- Job: body of a 55 g ducted quadcopter. It carries everything, guards the propellers and is what the craft lands on.
- Datum: floor under the centre; x to the tail, z up; mm.
- Four motors at (±30.05, ±30.05): cans 8.5 x 20, front face at z 22.4, shaft up. Owners change them from below.
- Four 48 mm propellers, tips near z 27.4.
- Controller on four grommets, bore 2.5, 18.2 from the centre on x and y, clamped between z 25.2 and 28.6 by 1.4 mm thread-forming screws.
- Canopy: two sockets, 3.1 wide and 0.6 deep, open at z 28.6 over the side grommets.
- Cell 58 x 17.4 x 6.6, x -28 to 30, top at z 19.4, slid in from the tail. Two push-in domes, 2 high, fit 3 mm holes in a 1.2 panel.
- Lamp board 10.6 x 6.8 x 1, upright at x 41.4, top at z 29.4; its uppermost 0.9 is a tab 5.8 wide.
- Micro-USB socket under the controller, mouth down at x 1.2, y 0, z 21.5. Its plug, up to 10.6 along y and 8.5 along x, comes up through the empty cradle.
- Leads: from each motor a twisted pair, 0.7 a wire, in under the ring to the controller; from the cell two of 1.4, one on each side of the rear post.
- Load: 0.5 m drop; each motor with propeller, 5.6 g, at 250 g.
- 30,000 a year.

One body has to guard, carry and land, at the least mass. I mould it in PP, which is light and bends before it breaks. Every feature draws along z, so the mould needs no slides.

- Rings: 50.4 mm bore, 0.8 mm wall, flared lip. The tips clear them by about 1.3 mm.
- Struts: three to a ring, 0.9 mm thick, with edge ribs that deepen towards the motor, where a landing bends them most.
- Sockets: an 8.4 mm collar grips the can, and thrust pushes it against a cap. Below, two legs end in hooks that reach 0.6 mm under the can. They carry the 14 N of a landing and spread by hand.
- Posts: 2.8 mm, with pilots tapering from 1.2 to 1.0 mm. The side posts stand 0.6 mm higher to locate the canopy.
- Cradle: two rails with ledges above the cell, two straps, their tops 11.6 mm off the floor, that leave each dome 0.8 mm too little room, and a braced stop at the front.
- The lamp board snaps over two barbs in the rear bridge.

The model, in build123d:

```python
"""Frame."""

import math
from build123d import *

WHEELBASE = 85
ARM = WHEELBASE / 2
SPAN = ARM * math.cos(math.radians(45))
ROTORS = {  # side in x, side in y, hand (1 anticlockwise from above), blade angle
    "rear right": (1, 1, -1, 78),
    "front right": (-1, 1, 1, 60),
    "front left": (-1, -1, -1, 22),
    "rear left": (1, -1, 1, 6),
}
MOTOR_D, MOTOR_L, MOTOR_TOP = 8.5, 20, 22.4
MOTOR_BOTTOM = MOTOR_TOP - MOTOR_L
DUCT_R, DUCT_WALL = 25.2, 0.8
DUCT_BOTTOM, DUCT_TOP = 21.5, 29.5
FLARE_Z, LIP_R, LIP_Z = 26.8, 27.1, 29
DUCT_LEAN = 0.1
STRUT_W, STRUT_T, STRUT_RIB = 3.9, 0.9, 0.8
RIB_ROOT, RIB_END = 1.9, 1  # depth of a strut's ribs at the gusset's end and at the ring, for a drop of 0.5 m
STRUT_BLEND, STRUT_FLARE = 2, 1.2  # into the socket and into the ring
GUSSET_L, GUSSET_DEEP = 4, 4
LUG_AT, LUG_L, LUG_DROP = 14, 2.4, 2
SOCKET_R, SOCKET_FOOT_R = 5.55, 5.25
SOCKET_BORE, SOCKET_EYE, SOCKET_ROUND = 8.4, 5.8, 0.6
COLLAR_Z, COLLAR_LEAN, SOCKET_TOP = 16.5, 0.12, MOTOR_TOP + 0.8
LEG_TOP_W, LEG_FOOT_W, LEG_ROUND = 5.4, 4.4, 1.5
SOCKET_GRIP, SOCKET_MOUTH = 2.4, 9  # the bore is straight so far, then opens to the legs' tips as a lead-in
HOOK_W, HOOK_REACH, HOOK_LAND = 2.2, 0.6, 0.3  # a hook on each leg snaps under the can; its square top carries the motor in a landing, and the legs are spread to push it out
HOOK_PLAY = 0.2
HOOK_Z = MOTOR_BOTTOM - HOOK_PLAY
HOOK_LEAN, GROOVE_D = 2.1, 9.5  # the steel over each hook leaves a groove in the bore and a notch in the cap
BRIDGE_T, BRIDGE_RIB, BRIDGE_DEEP = 0.9, 2, 3.5
BRIDGE_IN, BRIDGE_OUT, BRIDGE_BAR, BRIDGE_BLEND = 27, 38.8, 2, 9
SLOT_ROUND = 0.6
TAIL_X, TAIL_EDGE, TAIL_BLEND = 41.4, 44.5, 20
CHEEK_Y, CHEEK_T = 4.2, 1
POST_AT = 18.2  # board holes on a 25.7 square
POST_D, POST_TOP, PILOT_D, PILOT_END_D = 2.8, 28.6, 1.2, 1
SHOULDER_D, FOOT_D = 4.2, 2.6
SPIGOT_H = 0.6
WEB_T, WEB_TOP = 1.5, 23.6
SHUT_OFF = 3.5  # draft where the mould's halves meet
RIB_DRAFT = 0.6
RAIL_Y, RAIL_T, RAIL_H, RAIL_LEAN = 9.05, 0.9, 4.2, 0.05  # cradle for a 17.4 x 6.6 stick cell, which lies 2 clear of the USB socket
ROOF_Z = WEB_TOP - RAIL_H
LEDGE_Y, LEDGE_FLAT, LEDGE_END, LEDGE_RISE = 6.5, 3.2, 5.3, 1.5  # a ledge on each rail, turned up at both ends, keeps the cell level on its way in
STRAP_X, STRAP_W, STRAP_T, STRAP_LEAN = 9.1, 6.8, 1.2, 0.1  # a micro-USB plug, 10.6 x 8.5 at most, passes between the straps
BUFFER_X, BUFFER_T, BUFFER_Z, BUFFER_BRACE = -28, 1.1, 14, 7  # a braced wall under the front bridge stops the cell
CLEAT_Y, CLEAT_T, CLEAT_H = 3.4, 0.9, 1.7  # pinch the battery leads against the rear post
CELL_T = 6.6
CUSHION_H = 2
CUSHION_HOLE = 3
CUSHION_SQUEEZE = 0.8  # the dome gives 0.55 and the strap 0.25, at 3.5 N; together they hold the cell with about 8 N
CRADLE_FLOOR = ROOF_Z - CELL_T - CUSHION_H + CUSHION_SQUEEZE
FC_Z = 26.4
GROMMET_FLANGE, GROMMET_SQUEEZE = 1.45, 0.25  # each flange, free, and what the screw takes off it
SHOULDER_Z = FC_Z - GROMMET_FLANGE + GROMMET_SQUEEZE
LIGHT_W, LIGHT_H, LIGHT_T, LIGHT_TOP = 10.6, 6.8, 1, 29.4
LIGHT_TAB, LIGHT_PLAY, LIGHT_BARB = 5.8, 0.2, 0.5  # its shoulders lie under the rear bridge, its corners on two barbs
LIGHT_FLOOR = LIGHT_TOP - LIGHT_H - LIGHT_PLAY / 2
BELOW, ABOVE = (Align.CENTER, Align.CENTER, Align.MAX), (Align.CENTER, Align.CENTER, Align.MIN)
OUTWARD = (Align.MIN, Align.CENTER)
POSTS = [(-POST_AT, 0), (POST_AT, 0), (0, -POST_AT), (0, POST_AT)]
DUCT_CENTRES = [(sx * SPAN, sy * SPAN) for sx, sy, _, _ in ROTORS.values()]


def both_hands(half):
    """A whole section from its half on +x."""
    return [*half, *[(-x, y) for x, y in reversed(half) if x]]


def rib(outline, thick, root):
    """An upright rib from its outline in x and z, drafted up and down from the height of its root."""
    reach = max(abs(z - root) for _, z in outline) + 1
    edge = thick / 2 - reach * math.tan(math.radians(RIB_DRAFT))
    with BuildPart() as part:
        with BuildSketch(Plane.XZ):
            Polygon(*outline, align=None)
        extrude(amount=thick, both=True)
        with BuildSketch(Plane.YZ):
            Polygon(*both_hands([(edge, root - reach), (thick / 2, root), (edge, root + reach)]), align=None)
        extrude(amount=ARM, both=True, mode=Mode.INTERSECT)
    return part.part


def hook_grooves():
    """The room over the two hooks of a socket, up through its cap."""
    with BuildPart() as part:
        with BuildSketch(Plane.XY.offset(HOOK_Z)):
            with GridLocations(0, MOTOR_D, 1, 2):
                Rectangle(HOOK_W + 0.1, 5 * HOOK_REACH)
        extrude(amount=SOCKET_TOP - HOOK_Z, taper=-HOOK_LEAN)
        with Locations((0, 0, HOOK_Z)):
            Cone(SOCKET_MOUTH / 2, GROOVE_D / 2, SOCKET_TOP - HOOK_Z, align=ABOVE, mode=Mode.INTERSECT)
    return part.part


def duct():
    """One ring with its three struts and the motor socket; +x points to the craft's middle."""
    bore, seat, outside = SOCKET_BORE / 2, MOTOR_TOP - SOCKET_GRIP, DUCT_R + DUCT_WALL
    tip, heel, grooves = MOTOR_D / 2 - HOOK_REACH, SOCKET_MOUTH / 2 + 0.1, hook_grooves()
    reach, root = DUCT_R + DUCT_WALL / 2, SOCKET_R - SOCKET_ROUND - 0.2
    depths = [(root, 0), (root, GUSSET_DEEP), (root + GUSSET_L, RIB_ROOT), (DUCT_R - DUCT_WALL / 2, RIB_END), (reach, 0)]
    edge_rib = rib([(x, DUCT_BOTTOM - depth) for x, depth in depths], STRUT_RIB, DUCT_BOTTOM)
    lug = rib([(LUG_AT + along * LUG_L / 2, DUCT_BOTTOM - depth) for along, depth in ((-1, 0), (-1, LUG_DROP), (1, LUG_DROP), (1, 0))], STRUT_RIB, DUCT_BOTTOM)
    with BuildPart() as part:
        with BuildSketch(Plane.XZ) as socket:
            Polygon((SOCKET_EYE / 2, SOCKET_TOP), (SOCKET_EYE / 2, MOTOR_TOP), (bore, MOTOR_TOP), (bore, seat), (bore + COLLAR_LEAN, COLLAR_Z),
                    (SOCKET_MOUTH / 2, 0), (SOCKET_FOOT_R, 0), (SOCKET_R - COLLAR_LEAN, COLLAR_Z), (SOCKET_R, DUCT_BOTTOM), (SOCKET_R, SOCKET_TOP), align=None)
            fillet(socket.vertices().group_by(Axis.Y)[-1].sort_by(Axis.X)[-1], SOCKET_ROUND)
        revolve(axis=Axis.Z)
        with BuildSketch(Plane.YZ):
            Polygon((heel, 0), (heel, HOOK_Z), (tip, HOOK_Z), (tip, HOOK_Z - HOOK_LAND), align=None)
            mirror(about=Plane.YZ)
        extrude(amount=HOOK_W / 2, both=True)
        with BuildSketch(Plane.XZ) as windows:  # what they leave are the two legs that the craft stands on
            with Locations((0, COLLAR_Z)):
                Rectangle(4 * SOCKET_R, COLLAR_Z + 1, align=(Align.CENTER, Align.MAX))
            Polygon(*both_hands([(LEG_FOOT_W / 2, 0), (LEG_TOP_W / 2, COLLAR_Z)]), align=None, mode=Mode.SUBTRACT)
            fillet([v for v in windows.vertices() if abs(v.Y) < 0.01], LEG_ROUND)
        extrude(amount=2 * SOCKET_R, both=True, mode=Mode.SUBTRACT)

        with BuildSketch(Plane.XZ):  # the ring, with a bell mouth
            with BuildLine():
                inner = Line((DUCT_R, DUCT_BOTTOM), (DUCT_R + DUCT_LEAN, FLARE_Z))
                bell = TangentArc(inner @ 1, (LIP_R - DUCT_WALL, DUCT_TOP), tangent=inner % 1)
                outer = Line((outside, DUCT_BOTTOM), (outside + DUCT_LEAN, FLARE_Z))
                flare = TangentArc(outer @ 1, (LIP_R, LIP_Z), tangent=outer % 1)
                Polyline(bell @ 1, (LIP_R - DUCT_LEAN / 2, DUCT_TOP), flare @ 1)
                Line(inner @ 0, outer @ 0)
            make_face()
        revolve(axis=Axis.Z)

        with BuildSketch(Plane.XY.offset(DUCT_BOTTOM)) as spider:
            Circle(reach)
            Circle(DUCT_R + 0.1, mode=Mode.SUBTRACT)
            Circle(SOCKET_R - 0.1)
            with PolarLocations((reach - 0.15) / 2, 3):
                Rectangle(reach - 0.15, STRUT_W)
            fillet([v for v in spider.vertices() if math.hypot(v.X, v.Y) < SOCKET_R], STRUT_BLEND)
            fillet([v for v in spider.vertices() if DUCT_R < math.hypot(v.X, v.Y) < reach - 0.1], STRUT_FLARE)
            Circle(root, mode=Mode.SUBTRACT)
        extrude(amount=STRUT_T)
        with PolarLocations(0, 3):  # edge ribs, which taper from a gusset to the ring; the motor's leads lie between them
            with GridLocations(0, STRUT_W - STRUT_RIB, 1, 2):
                add(edge_rib)
        with GridLocations(0, STRUT_W - STRUT_RIB, 1, 2):  # lugs that keep the leads under the inner strut
            add(lug)
        add(grooves, mode=Mode.SUBTRACT)
    return part.part


def bay():
    """The room for the flight controller, between the four lips and over the webs."""
    depth = LIP_Z - WEB_TOP
    lean = depth * math.tan(math.radians(SHUT_OFF))
    with BuildPart() as part:
        with BuildSketch(Plane.XY.offset(WEB_TOP)):
            Rectangle(2 * (BRIDGE_IN - BRIDGE_T), 2 * (BRIDGE_IN - BRIDGE_T))
        extrude(amount=depth, taper=-SHUT_OFF)
        with Locations(*[(x, y, WEB_TOP) for x, y in DUCT_CENTRES]):
            Cone(LIP_R + lean, LIP_R, depth, align=ABOVE, mode=Mode.SUBTRACT)
    return part.part


def light_slot(ends_only=False):
    """The tail light's slot above its barbs; its two ends are open to the top."""
    depth = DUCT_TOP - LIGHT_FLOOR
    with BuildPart() as part:
        with BuildSketch(Plane.XY.offset(LIGHT_FLOOR)):
            with Locations((TAIL_X, 0)):
                Rectangle(LIGHT_T + LIGHT_PLAY, LIGHT_W + LIGHT_PLAY)
        extrude(amount=depth, taper=-0.7)
        if ends_only:
            with BuildSketch(Plane.YZ.offset(TAIL_X)):
                with Locations((0, LIGHT_FLOOR)):
                    Trapezoid(2 * (CHEEK_Y + 0.3), depth, 90 - SHUT_OFF, align=(Align.CENTER, Align.MIN))
            extrude(amount=LIGHT_T, both=True, mode=Mode.SUBTRACT)
    return part.part


def ledge_line(lift=0.0):
    """The underside of a ledge in x and z, or a line that lies lift above it."""
    return [(x, ROOF_Z + rise + lift) for x, rise in ((-LEDGE_END, LEDGE_RISE), (-LEDGE_FLAT, 0), (LEDGE_FLAT, 0), (LEDGE_END, LEDGE_RISE))]


def centre():
    """All that lies between the ducts: webs, cradle, bridges and the seat of the tail light."""
    room, inside, slot = bay(), duct_room(), light_slot()
    outer, soffit, rib_foot = RAIL_Y + RAIL_T, DUCT_TOP - BRIDGE_T, DUCT_TOP - BRIDGE_DEEP
    spine = rib([(POST_AT + POST_D / 2, DUCT_BOTTOM), (BRIDGE_IN - BRIDGE_T, DUCT_BOTTOM), (BRIDGE_IN + BRIDGE_BAR / 2, rib_foot), (BRIDGE_IN + BRIDGE_BAR / 2, DUCT_TOP),
                 (BRIDGE_IN - BRIDGE_T, DUCT_TOP), (POST_AT + SHOULDER_D / 2, WEB_TOP), (POST_AT + POST_D / 2, WEB_TOP)], STRUT_RIB, WEB_TOP)
    buffer = BUFFER_X - BUFFER_T / 2 + (soffit - ROOF_Z) * math.tan(math.radians(RIB_DRAFT))  # its drafted face meets the cell's upper edge
    brace = rib([(buffer, BUFFER_Z), (buffer, soffit), (buffer - BUFFER_BRACE, soffit), (buffer - BUFFER_BRACE, rib_foot)], BUFFER_T, soffit)
    with BuildPart() as part:
        with BuildSketch(Plane.XY.offset(LIP_Z)):  # a web under each post
            with PolarLocations(POST_AT, 4):
                Rectangle(WEB_T, 2 * RAIL_Y)
        extrude(amount=DUCT_BOTTOM - LIP_Z, taper=RIB_DRAFT)
        for side in (1, -1):  # the cradle's rails
            with BuildSketch(Plane.YZ):
                Polygon(*[(side * y, z) for y, z in [(RAIL_Y, ROOF_Z), (outer, ROOF_Z), (outer + RAIL_LEAN, WEB_TOP), (outer + RAIL_LEAN + STRAP_LEAN, LIP_Z),
                                                      (RAIL_Y - STRAP_LEAN, LIP_Z), (RAIL_Y + RAIL_LEAN, WEB_TOP)]][::side], align=None)
            extrude(amount=POST_AT - 1.5, both=True)
        add(room, mode=Mode.SUBTRACT)
        for side in (1, -1):  # the ledges
            with BuildSketch(Plane.XZ.offset(-side * LEDGE_Y)):
                Polygon(*ledge_line(), *ledge_line(RAIL_T)[::-1], align=None)
            extrude(amount=RAIL_Y + RAIL_T / 2 - LEDGE_Y, dir=(0, side, 0))
        with Locations((POST_AT, 0, WEB_TOP)):
            with GridLocations(0, 2 * CLEAT_Y + CLEAT_T, 1, 2):
                Box(WEB_T - 0.2, CLEAT_T, CLEAT_H, align=ABOVE)

        with BuildPart():  # two straps under the cell
            with BuildSketch(Plane.YZ) as loop:
                Polygon(*both_hands([(outer - STRAP_LEAN, CRADLE_FLOOR - STRAP_T), (outer, ROOF_Z), (RAIL_Y, ROOF_Z), (RAIL_Y - STRAP_LEAN, CRADLE_FLOOR)]), align=None)
                fillet(loop.vertices().group_by(Axis.Y)[1], 0.6)
                fillet(loop.vertices().group_by(Axis.Y)[0], 0.6 + RAIL_T)
            extrude(amount=POST_AT, both=True)
            with BuildSketch(Plane.XZ):
                with Locations((STRAP_X, ROOF_Z), (-STRAP_X, ROOF_Z)):
                    Trapezoid(STRAP_W, ROOF_Z - CRADLE_FLOOR + STRAP_T + 1, 90 - SHUT_OFF, rotation=180, align=(Align.CENTER, Align.MIN))
            extrude(amount=2 * outer, both=True, mode=Mode.INTERSECT)
            with Locations((STRAP_X, 0, CRADLE_FLOOR), (-STRAP_X, 0, CRADLE_FLOOR)):
                Hole(CUSHION_HOLE / 2, STRAP_T)

        with BuildSketch(Plane.XY.offset(DUCT_TOP)) as bridges:
            with PolarLocations(0, 3, 90, 270):  # slotted bridges at the front and the sides
                with Locations((BRIDGE_IN, 0)):
                    Rectangle(BRIDGE_BAR, 2 * RAIL_Y, align=OUTWARD)
                    Rectangle(BRIDGE_OUT - BRIDGE_IN, BRIDGE_RIB, align=OUTWARD)
                with Locations((BRIDGE_OUT - BRIDGE_BAR, 0)):
                    Rectangle(2.5 * BRIDGE_BAR, 1.5 * BRIDGE_BLEND, align=OUTWARD)
                with Locations((BRIDGE_OUT + BRIDGE_BLEND, 0)):
                    Circle(BRIDGE_BLEND, mode=Mode.SUBTRACT)
            with Locations((TAIL_X, 0)):  # the rear bridge, with a hollow edge
                Rectangle(2 * (TAIL_EDGE - TAIL_X), TAIL_BLEND, align=OUTWARD)
            with Locations((TAIL_EDGE + TAIL_BLEND, 0)):
                Circle(TAIL_BLEND, mode=Mode.SUBTRACT)
            with Locations(*DUCT_CENTRES):
                Circle(LIP_R - DUCT_WALL / 2, mode=Mode.SUBTRACT)
            fillet([v for v in bridges.vertices() if abs(min(abs(v.X), abs(v.Y)) - BRIDGE_RIB / 2) < 0.01], SLOT_ROUND)
        extrude(amount=-BRIDGE_T)
        with BuildSketch(Plane.XY.offset(soffit)):  # ribs under the bridges
            with PolarLocations(0, 3, 90, 270):
                with Locations((BRIDGE_IN + BRIDGE_BAR / 2, 0), (BRIDGE_OUT - BRIDGE_BAR / 2, 0)):
                    Rectangle(BRIDGE_T, 2 * RAIL_Y)
                with Locations(((BRIDGE_IN + BRIDGE_OUT) / 2, 0)):
                    Rectangle(BRIDGE_OUT - BRIDGE_IN - BRIDGE_BAR, BRIDGE_T)
        extrude(amount=rib_foot - soffit, taper=RIB_DRAFT)
        with PolarLocations(0, 3, 90, 270):  # a spine runs on from each bridge's rib, down to the post
            add(spine)
        with BuildSketch(Plane.XY.offset(soffit)):  # the cell's stop and its brace
            with Locations((buffer, 0)):
                Rectangle(BUFFER_T, 2 * RAIL_Y)
        extrude(amount=BUFFER_Z - soffit, taper=RIB_DRAFT)
        add(brace)
        with BuildSketch(Plane.XY.offset(DUCT_TOP)):  # cheeks that hold the tail light
            with Locations((TAIL_X, CHEEK_Y + 2), (TAIL_X, -CHEEK_Y - 2)):
                Rectangle(LIGHT_T + LIGHT_PLAY + 2 * CHEEK_T, 4)
        extrude(amount=DUCT_BOTTOM - DUCT_TOP, taper=0.7)
        add(split(slot, Plane.XY.offset(soffit), Keep.BOTTOM, mode=Mode.PRIVATE), mode=Mode.SUBTRACT)
        with Locations((TAIL_X - LIGHT_T, 0, DUCT_TOP)):
            Box(3 * LIGHT_T + 2 * LIGHT_PLAY, LIGHT_TAB + 3 * LIGHT_PLAY, 2 * BRIDGE_T, mode=Mode.SUBTRACT)
        with BuildSketch(Plane.YZ.offset(TAIL_X)):  # the way in from below, between the barbs
            neck = LIGHT_W / 2 - LIGHT_BARB
            Polygon(*both_hands([(LIGHT_W / 2 + LIGHT_PLAY / 2, DUCT_BOTTOM), (neck, LIGHT_FLOOR - 0.3), (neck, LIGHT_FLOOR)]), align=None)
        extrude(amount=(LIGHT_T + LIGHT_PLAY) / 2, both=True, mode=Mode.SUBTRACT)
        with Locations(*DUCT_CENTRES):
            add(inside, mode=Mode.SUBTRACT)
    return part.part


def duct_room(bottom=CRADLE_FLOOR):
    """A duct's inside, out to the middle of its wall."""
    middle = DUCT_R + DUCT_WALL / 2
    with BuildPart() as part:
        with BuildSketch(Plane.XZ):
            Polygon((0, bottom), (middle, bottom), (middle + DUCT_LEAN, FLARE_Z + 0.4), (LIP_R - DUCT_WALL / 2 - 0.2, LIP_Z), (LIP_R - DUCT_WALL / 2 - 0.2, DUCT_TOP), (0, DUCT_TOP), align=None)
        revolve(axis=Axis.Z)
    return part.part


def post(foot, top):
    """A post for a grommet, drawn about its own axis."""
    with BuildPart() as part:
        with BuildSketch(Plane.XZ):
            Polygon((0, foot), *([(FOOT_D / 2, foot)] if foot < DUCT_BOTTOM else []), (SHOULDER_D / 2, DUCT_BOTTOM), (SHOULDER_D / 2 + 0.05, WEB_TOP), (SHOULDER_D / 2, SHOULDER_Z),
                    (POST_D / 2, SHOULDER_Z), (POST_D / 2 - 0.04, top - 0.3), (POST_D / 2 - 0.3, top), (0, top), align=None)
        revolve(axis=Axis.Z)
    return part.part


def post_ends(y):
    """The front and rear posts reach down to the cell, the side posts up into the canopy."""
    return (DUCT_BOTTOM, POST_TOP + SPIGOT_H) if y else (ROOF_Z, POST_TOP)


ring, middle, slot_ends = duct(), centre(), light_slot(ends_only=True)
posts = [post(*post_ends(y)) for _, y in POSTS]
with BuildPart() as frame:
    with PolarLocations(ARM, 4, 45):
        add(ring, rotation=(0, 0, 180))
    add(middle)
    add(slot_ends, mode=Mode.SUBTRACT)
    for (x, y), pillar in zip(POSTS, posts):
        foot, top = post_ends(y)
        with Locations((x, y)):
            add(pillar)
        with Locations((x, y, top)):
            Cone(PILOT_END_D / 2, PILOT_D / 2, top - foot, align=BELOW, mode=Mode.SUBTRACT)

result = frame.part
```
